A robot's base has a slot all round between its lower and upper skirts, through which two scanners look out. We need the piece that closes the slot's floor and ties the tops of the four lower corner posts together.

Datum: base centre, heights from the floor. The post heads are at 174 mm, each with an M6 thread at (±361, ±401). The skirts' inner faces are at x ±387 and y ±427, with corners of 32 mm radius. Thin upright walls will be welded on top, their inner faces at x ±322 and y ±362. The scanners' undersides are at 192 mm. Four wheel units at (±250, ±265) turn inside, sweeping a radius of 55 mm at this height.

The only loads are the walls and the odd knock. Dry indoor use; 20 a year.

With so little load, this can be a flat frame cut from 3 mm 5052-H32 sheet by laser. That alloy welds well, which the upright walls need, and one closed frame holds all four posts square.

The outside measures 767 x 847 mm with 28.5 mm corners. That leaves 3.5 mm to the skirts, so the frame drops in without scraping them.

The opening is 634 x 714 mm. Its edge lies 5 mm inside the walls' inner faces, which leaves a land for the weld. Toward a wheel unit it leaves 317 − 250 − 55 = 12 mm at the nearest side.

The top face is at 177 mm, 15 mm under the scanners. Four 6.6 mm holes take button-head screws into the posts; the sheet is too thin to sink an M6 head.

CAD program (build123d, mm):

```python
"""Ledge."""

import math
from dataclasses import dataclass, replace
from build123d import *

BASE_W, BASE_L, CORNER_R = 780, 860, 35
SKIRT_H, SKIRT_T = 160, 3
LOWER_Z = 28
POST_HEAD = 14
LEDGE_T = 3
LEDGE_Z = LOWER_Z + SKIRT_H - POST_HEAD  # underside of the ledge in the slot
CORE_X = 322
CORE_Y = 362
THREAD = {2.5: (0.45, 2.9, 4.5, 5.5, 5.5, 2), 3: (0.5, 3.4, 5.5, 6.5, 6.72, 2.5), 4: (0.7, 4.5, 7, 8, 8.96, 3), 5: (0.8, 5.5, 8.5, 10, 11.2, 4), 6: (1, 6.6, 10, 11, 13.44, 5),
          8: (1.25, 9, 13, 14, 17.92, 6), 10: (1.5, 11, 16, 18, 22.4, 8)}
CAP, FLUSH, BUTTON = "ISO4762", "ISO10642", "ISO7380"
ADD = Mode.ADD
CUT = Mode.SUBTRACT
X, Y, Z = Vector(1, 0, 0), Vector(0, 1, 0), Vector(0, 0, 1)


def outline(points):
    """A closed outline through (x, y) or (x, y, corner radius)."""
    face = Face(Wire.make_polygon([(*p[:2], 0) for p in points]))
    for p in points:
        if len(p) > 2 and p[2]:
            face = face.fillet_2d(p[2], [min(face.vertices(), key=lambda v: math.dist((v.X, v.Y), p[:2]))])
    return face if face.normal_at().Z > 0 else -face


def rect(x0, x1, y0, y1, r=0):
    return outline([(x0, y0, r), (x1, y0, r), (x1, y1, r), (x0, y1, r)])


def merged(faces, less=()):
    """One sketch of several, less others."""
    sketch = faces[0].fuse(*faces[1:]) if len(faces) > 1 else faces[0]
    sketch = sketch.cut(*less) if less else sketch
    return max(Compound(list(sketch) if isinstance(sketch, list) else [sketch]).clean().faces(), key=lambda f: f.area)


def across(axis, at):
    """The sketch plane square to an axis: (y, z) for x, (x, z) for y, (x, y) for z."""
    return {"x": Plane.YZ.offset(at), "y": Plane.XZ.offset(-at), "z": Plane.XY.offset(at)}[axis]


def pad(sketch, axis, start, end, mode=ADD):
    """Extrudes a sketch, or several, along an axis."""
    way = {"x": X, "y": Y, "z": Z}[axis] * math.copysign(1, end - start)
    faces = [across(axis, start) * f for f in (sketch if isinstance(sketch, list) else [sketch])]
    extrude(faces, amount=abs(end - start), dir=way, mode=mode)


def revolved(profile):
    return Solid.revolve(Plane.XZ * outline(profile), 360, Axis.Z)


def spot(point, way, x=None):
    """A place whose z axis points that way."""
    way = Vector(way).normalized()
    return Plane(origin=point, z_dir=way, x_dir=x if x is not None else X if abs(way.X) < 1e-6 else Z.cross(way)).location


def point(frame, p=(0, 0, 0)):
    return [round(v, 6) for v in (frame * Pos(*p)).position]


@dataclass(frozen=True)
class Bolts:
    """A set of like screws: each stands at a spot and passes grip before its thread takes hold."""
    kind: str
    size: float
    length: float
    grip: float
    spots: list

    @property
    def name(self):
        return {CAP: "Cap screw", FLUSH: "Flush screw", BUTTON: "Button screw"}[self.kind] + f" M{self.size}x{self.length}"

    @property
    def depth(self):
        return math.ceil(self.length + 1.5 * THREAD[self.size][0])

    def seen_from(self, frame):
        return replace(self, spots=[frame.inverse() * s for s in self.spots])

    def placed(self, frame):
        return replace(self, spots=[frame * s for s in self.spots])

    def threads(self):
        return [{"male": False, "d": self.size, "pitch": THREAD[self.size][0], "from": point(s, (0, 0, -self.grip)), "to": point(s, (0, 0, -self.depth))} for s in self.spots]


def holes(spots, profile):
    tool = revolved(profile)
    add([s * tool for s in spots], mode=CUT)


def clear(bolts, sink=0, extra=0.0):
    """Clearance holes, countersunk for flush heads; sink: the counterbore above the head's seat."""
    _, hole, _, bore, cone, _ = THREAD[bolts.size]
    top = [(hole / 2, (hole - cone) / 2), (cone / 2 + sink, sink)] if bolts.kind == FLUSH else [(hole / 2, 0), (bore / 2, 0), (bore / 2, sink)][:3 if sink else 1]
    holes(bolts.spots, [(0, -bolts.grip - extra), (hole / 2, -bolts.grip - extra), *top, (0, sink)])


SIGNS = [(1, 1), (-1, 1), (-1, -1), (1, -1)]
CORNER = (BASE_W / 2 - CORNER_R, BASE_L / 2 - CORNER_R)
POST_SCREW = 6  # the post's screw stands this far out from the centre of the corner, each way
POST_SPOTS = [(sx * (CORNER[0] + POST_SCREW), sy * (CORNER[1] + POST_SCREW)) for sx, sy in SIGNS]
LEDGE_BOLTS = Bolts(BUTTON, 6, 16, LEDGE_T, [spot((*p, LEDGE_Z + LEDGE_T), Z) for p in POST_SPOTS])


def base_outline(inset):
    return rect(inset - BASE_W / 2, BASE_W / 2 - inset, inset - BASE_L / 2, BASE_L / 2 - inset, CORNER_R - inset)


with BuildPart() as ledge:
    pad(merged([base_outline(SKIRT_T + 3.5)], [rect(5 - CORE_X, CORE_X - 5, 5 - CORE_Y, CORE_Y - 5, 10)]), "z", LEDGE_Z, LEDGE_Z + LEDGE_T)
    clear(LEDGE_BOLTS)

result = ledge.part
```
